This part carries one jaw of an air gripper and slides radially, 2.2 mm outward from closed. Radii are from the gripper's axis with the part closed, heights from its sliding sole.
- Guide: aluminium T-slot 10.4 mm wide, 4.2 mm high, with a 5.2 mm opening above. Its lips are weak beyond radius 16.5 mm.
- Drive: a 45° T-hook, falling outward: wings 5.9×1.06 mm, rib on their back 2.9×0.2, web below 3.1×1.6, then a 5.9 mm arm. The wings' pulling face passes radius 5.7 mm at height 4.2 mm. Total play 0.04 mm. At assembly the hook drops in from above, its tip at radius 11 mm, with the part 4 mm out from closed.
- Cover plate: heights 6.4 to 7.2 mm, with a notch 5.7 mm wide from radius 8.2 mm outward, its end to be covered when closed.
- Jaw: two M3 screws 7.7 mm apart radially; 2 mm cross key midway, at radius 14.75 mm.
- Load: 52 N radially, 29 mm above the sole, repeated.
- 8,000 a year, greased.

Sliding under a tipping load calls for a hard surface, so I mill the finger from 16MnCr5, case-harden it and grind the guides. The foot is 4.18 mm thick and the neck 5.18 mm wide, each with 0.02 mm of play. A small relief at the neck's root lets the grinding wheel run out. The foot's top is eased by 0.1 mm from radius 16.5 mm outward, which spares the weak lip ends while the finger is closed.

The sloping slot has a 3.4 mm throat between lips 1.4 mm thick. A wheel cannot get behind those lips, so they stay as milled. The play is set by a 3.3 mm track ground into the slot's floor for the hook's rib.

A length of 13.5 mm leaves 1.4 mm of metal beyond the outer M3 thread. Under the inner end of the jaw seat, a 1.3 mm high groove lets the finger reach 0.2 mm over the cover plate and hide the end of its notch. Beside that groove, the wall of the inner thread is down to 0.8 mm.

CAD program (FreeCAD, mm):

```python
"""Finger: x = 0 in the middle of the cross slot, at radius 14.75 when closed, with x outward; z = 0 on the sole.

SLOT_Z, FINGER_Z and HOOK_Z are heights above the gripper's base.
"""

import math
import FreeCAD as App
import Part
from FreeCAD import Vector

WEDGE = 45  # hooks to the axis
SLIDE_PLAY = 0.02  # comes off the ground fingers, which are graded to their body in steps of 0.01
EDGE = 0.2
DRILL_POINT = 140
SLOT_Z = 19.3
SLOT_H = 4.2
NECK_W = 5.2
FINGER_R, FINGER_L = 14.75, 13.5  # closed
FINGER_Z = SLOT_Z + SLIDE_PLAY / 2
FINGER_H = 9
FOOT_W, FOOT_H = 10.2, SLOT_H - SLIDE_PLAY
FINGER_W = NECK_W - SLIDE_PLAY
CORNER_R, FOOT_EDGE = 0.3, 0.4
RELIEF_DEPTH, RELIEF_H = 0.2, 0.5  # run-out for the grinding wheel at the neck's root
EASE_X, EASE = 16.5 - FINGER_R, 0.1  # the foot's top is eased from here outward, to keep its load off the thin ends of the lips
KEY_W, KEY_DEPTH = 2, 1.3  # 2 H9 cross slot that locates a jaw
JAW_THREAD, JAW_PITCH, JAW_SPACING = 3, 0.5, 7.7  # M3
JAW_TAPPED, JAW_DRILLED = 4.5, 5.3
NOSE_X = 5.4 - FINGER_R  # inner end of the foot
LEDGE_X, LEDGE_H = 7.3 - FINGER_R, 6.1  # the neck runs on under the end plate, and lets the hook's tip past at assembly
OVERHANG, OVERHANG_H = 0.6, 1.3  # the inner pad reaches over the end plate's edge
HOOK_R, HOOK_Z = 5.7, 23.5  # radius and height of a point on the lips' face, on which the hook's wings pull; the slot's heights below are square to the slope, from that face
CHANNEL_W, CHANNEL_H = 6.3, 1.3
THROAT_W, LIP_T = 3.4, 1.4
TRACK_W, TRACK_DEPTH = 3.3, 0.08  # ground into the slot's floor after hardening, which sets the play


def hook_plane(radius, z):
    """Square to a hook's travel: x runs across the hook, y up and outward."""
    out, down = math.sin(math.radians(WEDGE)), math.cos(math.radians(WEDGE))
    turn = App.Rotation(Vector(0, 1, 0), Vector(down, 0, out), Vector(out, 0, -down), "ZXY")
    return App.Placement(Vector(radius, 0, z), turn)


def polygon_face(points):
    return Part.Face(Part.makePolygon(points + points[:1]))


def rounded_box(length, width, height, corner):
    """Box with its upright edges rounded."""
    box = Part.makeBox(length, width, height, corner)
    upright = [e for e in box.Edges if abs(e.Vertexes[0].Z - e.Vertexes[1].Z) > height / 2]
    return box.makeFillet(CORNER_R, upright)


def tapped_hole(d, pitch, tapped, drilled, point=DRILL_POINT, sink=None):
    """The room of a blind thread below z = 0: countersink, thread, tap drill and its point."""
    r, core, mouth = d / 2, (d - pitch) / 2, (sink or d + EDGE) / 2
    tip = drilled + core / math.tan(math.radians(point / 2))
    profile = [(0, 0), (0, -tip), (core, -drilled), (core, -tapped), (r, -tapped), (r, r - mouth), (mouth, 0)]
    face = polygon_face([Vector(x, 0, z) for x, z in profile])
    return face.revolve(Vector(0, 0, 0), Vector(0, 0, 1), 360)


jaw_hole = tapped_hole(JAW_THREAD, JAW_PITCH, JAW_TAPPED, JAW_DRILLED)
end = FINGER_L / 2

# Foot, with its long edges broken and its outer end eased
foot = rounded_box(end - NOSE_X, FOOT_W, FOOT_H, Vector(NOSE_X, -FOOT_W / 2, 0))
y = FOOT_W / 2
section = [
    (-y + FOOT_EDGE, 0),
    (y - FOOT_EDGE, 0),
    (y, FOOT_EDGE),
    (y, FOOT_H - FOOT_EDGE),
    (y - FOOT_EDGE, FOOT_H),
    (-y + FOOT_EDGE, FOOT_H),
    (-y, FOOT_H - FOOT_EDGE),
    (-y, FOOT_EDGE),
]
bar = polygon_face([Vector(-FINGER_L, a, b) for a, b in section]).extrude(Vector(2 * FINGER_L, 0, 0))
foot = foot.common(bar)
for y in (FINGER_W / 2, -FINGER_W / 2 - FOOT_W):
    foot = foot.cut(Part.makeBox(FINGER_L, FOOT_W, 2 * EASE, Vector(EASE_X, y, FOOT_H - EASE)))

# Neck, and the ledge that runs under the end plate
neck = rounded_box(FINGER_L, FINGER_W, FINGER_H - FOOT_H, Vector(-end, -FINGER_W / 2, FOOT_H))
neck = neck.makeChamfer(EDGE, [e for e in neck.Edges if e.CenterOfMass.z > FINGER_H - 0.01])
ledge = Part.makeBox(-LEDGE_X, FINGER_W, LEDGE_H - FOOT_H, Vector(LEDGE_X, -FINGER_W / 2, FOOT_H))
finger = foot.fuse(neck.fuse(ledge).removeSplitter()).removeSplitter()
for y in (-FINGER_W / 2, FINGER_W / 2):
    relief = Part.makeBox(2 * FINGER_L, 2 * RELIEF_DEPTH, RELIEF_H, Vector(-FINGER_L, y - RELIEF_DEPTH, FOOT_H))
    finger = finger.cut(relief)

# Groove for the end plate, under the inner pad
finger = finger.cut(Part.makeBox(2 * OVERHANG, FOOT_W, OVERHANG_H, Vector(-end - OVERHANG, -FOOT_W / 2, LEDGE_H)))

# Cross slot and threads for the jaw
x = KEY_W / 2
key = [
    (-x - EDGE, FINGER_H),
    (-x, FINGER_H - EDGE),
    (-x, FINGER_H - KEY_DEPTH),
    (x, FINGER_H - KEY_DEPTH),
    (x, FINGER_H - EDGE),
    (x + EDGE, FINGER_H),
]
finger = finger.cut(polygon_face([Vector(a, -FOOT_W, b) for a, b in key]).extrude(Vector(0, 2 * FOOT_W, 0)))
for x in (-JAW_SPACING / 2, JAW_SPACING / 2):
    finger = finger.cut(jaw_hole.translated(Vector(x, 0, FINGER_H)))

# T-slot for the cam's hook, and room for its arm; the foot runs on at full height to both sides
half = [
    (TRACK_W / 2, CHANNEL_H),
    (TRACK_W / 2, CHANNEL_H - TRACK_DEPTH),
    (CHANNEL_W / 2, CHANNEL_H - TRACK_DEPTH),
    (CHANNEL_W / 2, 0),
    (THROAT_W / 2, 0),
    (THROAT_W / 2, -LIP_T),
    (CHANNEL_W / 2, -LIP_T),
    (CHANNEL_W / 2, -LIP_T - FOOT_H),
]
outline = half + [(-a, b) for a, b in reversed(half)]
t_slot = polygon_face([Vector(a, b, -FINGER_L) for a, b in outline]).extrude(Vector(0, 0, 2 * FINGER_L))
t_slot = t_slot.transformed(hook_plane(HOOK_R - FINGER_R, HOOK_Z - FINGER_Z).toMatrix())
finger = finger.cut(t_slot)

result = finger.removeSplitter()
Part.show(result)
```
